Small roller cages run between a gripper's jaws and its rails, and tend to creep out of the rail's ends; something must shut each end. Seen from the end, a rail is 9 mm wide and 9.5 mm high and stands on a floor, with a wall 0.05 mm behind it. An M3 thread lies 5.3 mm from its running face and 4.5 mm above the floor. The moving jaw passes 0.5 mm in front of that face, and the cage's 0.3 mm strip is centred in this gap. The rail's end lies 1 mm inside the gripper's end face. Creep pushes with a few newtons only. 3,200 are needed a year, for rail ends of both hands.

A flat plate under one M3 screw is enough for a few newtons. It is laser-cut from 0.91 mm DC01 sheet, which at 3,200 a year saves a stamping tool, and blackened. The thickness keeps the plate itself just inside the gripper's end face.

It measures 9.3 by 8.8 mm. Toward the jaw it stands 0.4 mm over the rail's face, which covers the cage's strip and leaves 0.1 mm to the jaw. That gap is small, and the 3.4 mm hole allows some shift, so the plate is held clear while its screw is tightened.

The hole lies midway in the height. Turned over, the same plate therefore fits rail ends of either hand, and there is only one part to stock.

The model, in CadQuery:

```python
"""Cage stop."""

import cadquery as cq

CLEAR = {3: 3.4, 4: 4.5, 5: 5.5, 6: 6.6}
RAIL_X = (10, 19)
RAIL_SCREW_X = 15.3
STOP_T = 0.91
JAW_X = 9.5

CAGE_STOP = ((JAW_X + 0.1 - RAIL_SCREW_X, RAIL_X[1] - 0.1 - RAIL_SCREW_X), (-4.4, 4.4), 0.5)


def make_cage_stop():
    """Shuts the raceway at each end of a rail."""
    u, v, r = CAGE_STOP
    return (
        cq.Workplane("XY")
        .moveTo(sum(u) / 2, sum(v) / 2)
        .rect(u[1] - u[0], v[1] - v[0])
        .extrude(STOP_T)
        .edges("|Z")
        .fillet(r)
        .faces(">Z")
        .workplane(origin=(0, 0, 0))
        .hole(CLEAR[3])
    )


result = make_cage_stop()
```
